- One of the two pivots on which the head of a tilting machine table swings through 91°.
- Datum: the head's side face. It has a 30 mm recess 4.5 mm deep, and three M5 threads equally spaced on a 43 mm circle.
- Bearing: a 60 mm bore in iron, from the head's face or 1.5 mm off it out to 33 mm, oiled through its wall.
- On the outer end sits either a drive wheel or a scale disc. Each has a 30 mm bore and three 5.5 mm holes on the same circle, and must clear the bearing's end face.
- The drive wheel puts 95 N m into the head. An 8 mm hardened dowel on the 43 mm circle, midway between two screws, joins wheel and head through this part.
- Radial load up to about 3 kN, mostly from the drive wheel's teeth.
- Needed: 1,200 a year.

One turned piece of C45 serves both sides, since the wheel and the disc share their bore and screw circle. The disc's side simply leaves the dowel hole empty.

The journal is 59.96 mm across, for 0.04 mm of play. It is 33.2 mm long, so it stands 0.2 mm past a bearing that ends at 33 mm: the outer part is clamped against steel and never binds on the iron.

Each end has a 29.98 mm spigot 4 mm long, which centres the head on one side and the wheel or disc on the other. Three 5.5 mm holes let long M5 screws pass right through into the head.

The dowel hole is 8 mm, at 21.5 mm radius. The dowel carries 95 / 0.0215 = 4,400 N, or 88 N/mm² in shear, so the screws only clamp. Outside the dowel 4.5 mm of steel remains.

CAD program (FreeCAD, mm):

```python
"""Trunnion."""

import math

import FreeCAD as App
import Part
from FreeCAD import Vector

PLAY = 0.04
EDGE = 0.5
CLEAR = {4: 4.5, 5: 5.5, 6: 6.6, 8: 9, 10: 11, 12: 13}
TRUNNION_D, TRUNNION_L, SPIGOT_D, SPIGOT_L = 60, 33.2, 30, 4
TRUNNION_PCD = 43
DOWEL_D = 8


def polar(r, angle):
    return r * math.cos(math.radians(angle)), r * math.sin(math.radians(angle))


def ring_of(circle, count, start=0):
    return [polar(circle / 2, start + k * 360 / count) for k in range(count)]


TRUNNION_SCREWS, TRUNNION_DOWEL = ring_of(TRUNNION_PCD, 3, 90), (0, -TRUNNION_PCD / 2)


def hole(d, depth, x, y, top):
    """A plain hole down from (x, y, top)."""
    return Part.makeCylinder(d / 2, depth, Vector(x, y, top - depth))


def stepped(start, *steps):
    """The outline (r, z) of steps (diameter, end), with every standing edge broken."""
    points = []
    for k, (d, end) in enumerate(steps):
        r, c = d / 2, EDGE
        first = k == 0 or d - steps[k - 1][0] > 2 * c
        last = k == len(steps) - 1 or d - steps[k + 1][0] > 2 * c
        points += [(r - c, start), (r, start + c)] if first else [(r, start)]
        points += [(r, end - c), (r - c, end)] if last else [(r, end)]
        start = end
    return points


def section(outside):
    """The half section between an outline (r, z) and the axis, ready to revolve."""
    inside = [(0, outside[0][1]), (0, outside[-1][1])]
    points = [Vector(r, 0, z) for r, z in outside + inside[::-1]]
    return Part.Face(Part.makePolygon(points + points[:1]))


TRUNNION = stepped(-SPIGOT_L, (SPIGOT_D - 0.02, 0), (TRUNNION_D - PLAY, TRUNNION_L), (SPIGOT_D - 0.02, TRUNNION_L + SPIGOT_L))

trunnion = section(TRUNNION).revolve(Vector(0, 0, 0), Vector(0, 0, 1), 360)
holes = [hole(CLEAR[5], TRUNNION_L, x, y, TRUNNION_L) for x, y in TRUNNION_SCREWS]
holes.append(hole(DOWEL_D, TRUNNION_L, *TRUNNION_DOWEL, TRUNNION_L))

result = trunnion.cut(holes)
Part.show(result)
```
